- Lower half of the housing round a drone's electronics, 400 a year.
- Datum: lower front edge of a 60 mm square cross beam, on the centreline; F is forward, U up.
- It hangs under the beam by M4 threads at F -23, 118 mm each side.
- Upper shell: joint at U 45. Half-width 83 mm at F 147, 104 at F 48, then 172 back to F -95; its middle, 130 mm each side, ends at F -67. Its rebate is 4.8 mm deep and starts 1.2 mm inside the outer face. A 2 mm sponge cord in the rebate must be squeezed by 0.7 mm.
- The upper shell has M3 inserts at F 132, U 75, 71 mm each side, and screw tabs at F 61, centred on the joint. The tabs' M3 screws pass through this shell into threads in the electronics tray.
- Hinges, rails and legs pass the rear corners. Each hinge's welded end plate reaches in to 140.3 mm from the centreline at F 5, level with this shell's floor.
- Foam bulkheads 113 mm each side shut the electronics off from the open corners; the shell presses 1 mm into them.
- Camera: 100 x 38 mm, M12 stud, facing forward at U 18.
- Two 2.4 GHz aerials at F 45, 72 mm each side, reach down to U -28 and must see through the wall.
- Two 3 mm leads leave below. Condensation must drain.
- Sun, spray, hosing.

Aerials inside rule out metal, and sun rules out many plastics. ASA weathers well and lets radio through. The shell is injection moulded with 2.5 mm walls and about 2° of draft, but for its two posts, which have 2 mm and 1°. The camera's hole and the two side holes lie across the mould's draw, so they are drilled afterwards.

Most of the floor lies just under the beam, but the aerials hang lower, so a chin drops to 40 mm below it. That leaves 9.5 mm under their tips. The chin has a 20 mm hole for the leads' grommet and a 6 mm hole for a one-way drain valve.

A lip 3.5 mm high runs along the joint and presses into the upper shell's cord. The front has no beam to pull against. Two hollow posts therefore rise from the floor to the upper shell's inserts, and screws from below draw the joint shut. Two side holes take the tab screws.

The camera sits in a recess 124 mm wide and 5 mm deep, on a 12.5 mm hole. The rear corners are cut away for hinge, rail and leg. The cut's inner edge starts 136 mm from the centreline, and its draft brings the floor out to 137.5 mm, 2.8 mm short of the hinge's end plate. From 139 mm the floor would reach 140.5 mm, 0.2 mm into the plate.

If the floor met the beam's underside dry, water from a hose would seep in there. The shell is therefore fitted on a bead of silicone sealant, which runs along the beam's underside from one bulkhead, inside the floor screws and round behind the chin, to the other. The silicone is a neutral-curing one, since the acid from the common kind attacks copper. The bead must be laid afresh whenever the shell has been off.

The part in build123d (millimetres):

```python
"""Nose bottom. Forward is -y and up is +z; the brief's datum lies at y -245, z 508, so F = -245 - y and U = z - 508."""

import math
from build123d import *

SIDES = (1, -1)
WALL = 2.5  # mouldings
FRONT_ROOT = (175, -215, 538)
BEAM = 60
BEAM_BOTTOM = FRONT_ROOT[2] - BEAM / 2
VENT_D = 6
SEAM = 553
NOSE_FLOOR = BEAM_BOTTOM - WALL
NOSE_FRONT = -392
NOSE_BACK = -178
LIP = 3.5
NOSE_PLAN = [(83, NOSE_FRONT, 16), (104, -293, 6), (172, -293, 16), (172, -150, 16), (130, -150, 14), (130, NOSE_BACK, 4)]
CHIN = [(93, -200, 516), (93, -320, 516), (72, -382, 516), (84, -222, 468), (82, -322, 468)]
CAMERA_Z = 526
RECESS_W = 124
RECESS_DEPTH = 5
RECESS_TOP = 547
STUD_HOLE = 12.5
SEAM_SCREW_Y = -306
SEAM_TAB = 2
FLOOR_SCREW_AT = (118, -222)  # a bead of silicone under the beam runs inside these screws and round behind the chin
CHIN_HOLE_Y = -250
POST_AT, POST_TOP, CHIN_DRAIN_Y = (71, -377.5), 583, -305  # two screws from below draw the front of the seam shut; a duckbill drains the chin


def rad(degrees):
    return math.radians(degrees)


NOSE_DRAFT = 2
CAMERA = Pos(0, NOSE_FRONT + RECESS_DEPTH + (SEAM - CAMERA_Z) * math.tan(rad(NOSE_DRAFT)), CAMERA_Z) * Rot(90 + NOSE_DRAFT, 0, 0)
CHEEK = Vector(NOSE_PLAN[1][:2]) - Vector(NOSE_PLAN[0][:2])  # the nose's flank, in plan
CHEEK_X = NOSE_PLAN[0][0] + CHEEK.X * (SEAM_SCREW_Y - NOSE_FRONT) / CHEEK.Y
SEAM_SCREWS = [Location(Plane((side * CHEEK_X, SEAM_SCREW_Y, SEAM), x_dir=(0, 0, 1), z_dir=(side * CHEEK.Y, -CHEEK.X, 0))) for side in SIDES]
LOW = (Align.CENTER, Align.CENTER, Align.MIN)


def outline(corners):
    """A face through corners (x, y) or (x, y, radius)."""
    points, ends = [Vector(c[0], c[1]) for c in corners], []
    for k, (p, c) in enumerate(zip(points, corners)):
        r = c[2] if len(c) > 2 else 0
        a, b = (points[k - 1] - p).normalized(), (points[(k + 1) % len(points)] - p).normalized()
        half = rad(a.get_angle(b)) / 2
        ends.append((p + a * (r / math.tan(half)), p + (a + b).normalized() * (r / math.sin(half) - r), p + b * (r / math.tan(half))) if r else (p, None, p))
    edges = []
    for (start, middle, end), following in zip(ends, ends[1:] + ends[:1]):
        if middle is not None:
            edges.append(Edge.make_three_point_arc(start, middle, end))
        if (following[0] - end).length > 1e-6:
            edges.append(Edge.make_line(end, following[0]))
    face = Face(Wire(edges))
    return face if face.normal_at().Z > 0 else -face


def both(half):
    """Corners of the +x half, followed by their mirror images."""
    return [*half, *[(-c[0], *c[1:]) for c in reversed(half)]]


def oblong(x0, x1, y0, y1, r):
    return [(x0, y0, r), (x1, y0, r), (x1, y1, r), (x0, y1, r)]


def inset(corners, by):
    """The anticlockwise outline moved inward, with concentric corners."""
    points, moved = [Vector(c[0], c[1]) for c in corners], []
    for k, (p, c) in enumerate(zip(points, corners)):
        a, b = (p - points[k - 1]).normalized(), (points[(k + 1) % len(points)] - p).normalized()
        q = p + Vector(-a.Y - b.Y, a.X + b.X) * (by / (1 + a.dot(b)))
        moved.append((q.X, q.Y, max(c[2] - math.copysign(1, a.cross(b).Z) * by, 0.6) if len(c) > 2 and c[2] else 0))
    return moved


def stack(*levels):
    """A straight-sided solid through (z, corners) levels."""
    return Solid.make_loft([Pos(0, 0, z) * outline(corners).outer_wire() for z, corners in levels], ruled=True)


def drafted(corners, z0, z1, draft=1.5):
    """A solid with these corners at z0, narrowing toward z1."""
    return stack((z0, corners), (z1, inset(corners, abs(z1 - z0) * math.tan(rad(draft)))))


def faceted(half, radius, wall=0, cuts=()):
    """The convex block round these points and their mirror images, with rounded edges; with a wall, the room inside it."""
    hull = ConvexPolyhedron(both(half), mode=Mode.PRIVATE).solid()
    core = hull
    for plane in [*map(Plane, hull.faces()), *cuts]:
        core = core.split(plane.offset(-radius), Keep.BOTTOM)
    return offset(core, radius - wall, kind=Kind.ARC, mode=Mode.PRIVATE).solid()


def turned(section):
    """A solid of revolution about z from (radius, z) corners."""
    return Solid.revolve(Plane.XZ * outline(section), 360, Axis.Z)


def bore(frame, d, depth):
    """A hole that starts at the frame's origin and runs along its -z."""
    return frame * Solid.make_cylinder(d / 2, depth, Plane.XY.offset(-depth))


def seam_holes():
    return [place * Pos(0, 0, SEAM_TAB) for place in SEAM_SCREWS]


POSTS = [Pos(side * POST_AT[0], POST_AT[1], POST_TOP) for side in SIDES]


def nose_posts(wall=0):
    """Wells that rise from the lower shell's floor to the upper shell's inserts; with a wall, their outside."""
    floor, top = NOSE_FLOOR - POST_TOP + wall / 2, -WALL * (not wall)
    return [place * turned([(0, floor), (4.8 + wall, floor), (3.4 + wall, top), (0, top)]) for place in POSTS]


def nose_bottom_body(wall=0):
    plan, lean = both([*NOSE_PLAN[:3], (NOSE_PLAN[3][0], NOSE_BACK, 16)]), math.tan(rad(NOSE_DRAFT))
    low, high = NOSE_FLOOR + 3.5 + 0.4 * wall, SEAM + 5 * bool(wall)
    with BuildPart() as body:
        add(stack((NOSE_FLOOR + wall, inset(plan, 5 + 0.4 * wall)), (low, inset(plan, wall + (SEAM - low) * lean)), (high, inset(plan, wall + (SEAM - high) * lean))))
        add(faceted(CHIN, 5, wall))
        recess = inset(oblong(-RECESS_W / 2, RECESS_W / 2, NOSE_FRONT - 20, NOSE_FRONT + RECESS_DEPTH + (SEAM - RECESS_TOP - wall) * lean, 3), -wall)
        add(drafted(recess, RECESS_TOP + wall, NOSE_FLOOR - 2, -NOSE_DRAFT), mode=Mode.SUBTRACT)
    return body.part


def nose_corners():
    """Where hinge, rail and leg leave the lower shell; the floor ends 2.8 short of the hinge's end plate."""
    return [drafted([(side * x, y, 3) for x, y in [(136, -160), (136, -252), (158, -279), (200, -279), (200, -160)][::side]], SEAM + 10, NOSE_FLOOR - 2, 1.5) for side in SIDES]


def nose_bottom_moulding():
    with BuildPart() as shell:
        add(nose_bottom_body())
        add(drafted(inset(both([*NOSE_PLAN[:3], (NOSE_PLAN[3][0], NOSE_BACK, 16)]), WALL / 2 + 0.05), SEAM - 1, SEAM + LIP))  # lip
        add(nose_bottom_body(WALL), mode=Mode.SUBTRACT)
        add(nose_corners(), mode=Mode.SUBTRACT)
        with Locations([(side * 135, NOSE_BACK, SEAM) for side in SIDES]):
            Box(22, 10, 5, align=LOW, mode=Mode.SUBTRACT)
        add([bore(Pos(side * FLOOR_SCREW_AT[0], FLOOR_SCREW_AT[1], BEAM_BOTTOM + 1), 4.5, 5) for side in SIDES], mode=Mode.SUBTRACT)
        add(nose_posts(2))
        add(nose_posts() + [bore(place, 3.4, WALL) for place in POSTS], mode=Mode.SUBTRACT)
        add([bore(Pos(0, y, CHIN[-1][2] + 5), d, 10) for y, d in ((CHIN_HOLE_Y, 20), (CHIN_DRAIN_Y, VENT_D))], mode=Mode.SUBTRACT)
    return shell.part


with BuildPart() as shell:
    add(nose_bottom_moulding())
    add([bore(CAMERA, STUD_HOLE, 4), *[bore(place, 3.2, SEAM_TAB + WALL + 1) for place in seam_holes()]], mode=Mode.SUBTRACT)

result = shell.part
```
